Rolls of stretch film weighing 16 kg turn on an upright, fixed spindle above an 8 mm steel floor plate. An M12 screw from below holds the spindle. Heights count from the plate's top. The roll's holder has two 6005 bearings (25 mm bore, 12 mm wide), at 7 to 19 mm and 371 to 383 mm, with a tube between their inner rings. The holder must be free to sink, because a wave spring, 3 mm high when fitted, presses it from above on a 7 mm felt drag ring. The spring needs a removable stop. A carelessly loaded roll leans on the top with 160 N. 300 spindles a year.

The holder must rest on the felt, not on the spindle. So the 31 mm foot is only 6 mm high and leaves 1 mm below the lower bearing, and the spring's force stays on the drag ring as the felt wears.

Above the foot the shaft is 24.99 mm throughout, a sliding fit for both bearings. A groove of 23.9 mm starts at 386 mm, right above the fitted spring, for a standard 25 mm circlip. Another 3.7 mm of shaft backs it.

A lean of 160 N at about 387 mm gives 62 Nm, or 43 MPa where the thread hollows the shaft. At the foot, 62 Nm over a 15.5 mm radius asks 4 kN of the M12 screw, far below its preload. The thread is 22 mm deep.

C45 bar, turned against the tailstock for its length and zinc plated. The 24.99 mm is the plated size: 5 to 8 µm of zinc add 0.010 to 0.016 mm to the diameter, enough to jam the bearings, so the shaft is turned to 24.975 mm first.

The model, in FreeCAD:

```python
"""Roll spindle."""

import FreeCAD as App
import Part
from FreeCAD import Vector

FLOOR_Z = 560
HOLDER_L, HOLDER_FLOAT, DRAG_T, WAVE_L = 376, 1, 7, 3  # it floats on its spindle; a wave spring presses it on a felt ring, which holds the film back with 23 to 26 N
PITCH = {3: 0.5, 4: 0.7, 5: 0.8, 6: 1, 8: 1.25, 10: 1.5, 12: 1.75}


def turned(points):
    """A round piece from its half section (radius, z)."""
    corners = [Vector(r, 0, z) for r, z in points]
    face = Part.Face(Part.makePolygon(corners + corners[:1]))
    return face.revolve(Vector(0, 0, 0), Vector(0, 0, 1), 360)


def tap(shape, d, depth):
    """A blind thread, drilled three pitches deeper."""
    thread = Part.makeCylinder(d / 2, depth)
    core = Part.makeCylinder(round(d - PITCH[d], 1) / 2, depth + 3 * PITCH[d])
    return shape.cut(thread).cut(core)


HOLDER_Z = FLOOR_Z + DRAG_T

edge = 0.5
flange_r, shaft_r, groove_r = 31 / 2, 24.99 / 2, 23.9 / 2
flange_z = HOLDER_Z - FLOOR_Z - HOLDER_FLOAT
groove_z = flange_z + HOLDER_L + HOLDER_FLOAT + WAVE_L - 0.05
top_z = groove_z + 1.3 + 3.7

spindle = turned([
    (0, 0),
    (flange_r - edge, 0),
    (flange_r, edge),
    (flange_r, flange_z - edge),
    (flange_r - edge, flange_z),
    (shaft_r, flange_z),
    (shaft_r, groove_z),  # groove for a DIN 471 circlip 25 x 1.2
    (groove_r, groove_z),
    (groove_r, groove_z + 1.3),
    (shaft_r, groove_z + 1.3),
    (shaft_r, top_z - edge),
    (shaft_r - edge, top_z),
    (0, top_z),
])
spindle = tap(spindle, 12, 22)

result = spindle
Part.show(result)
```
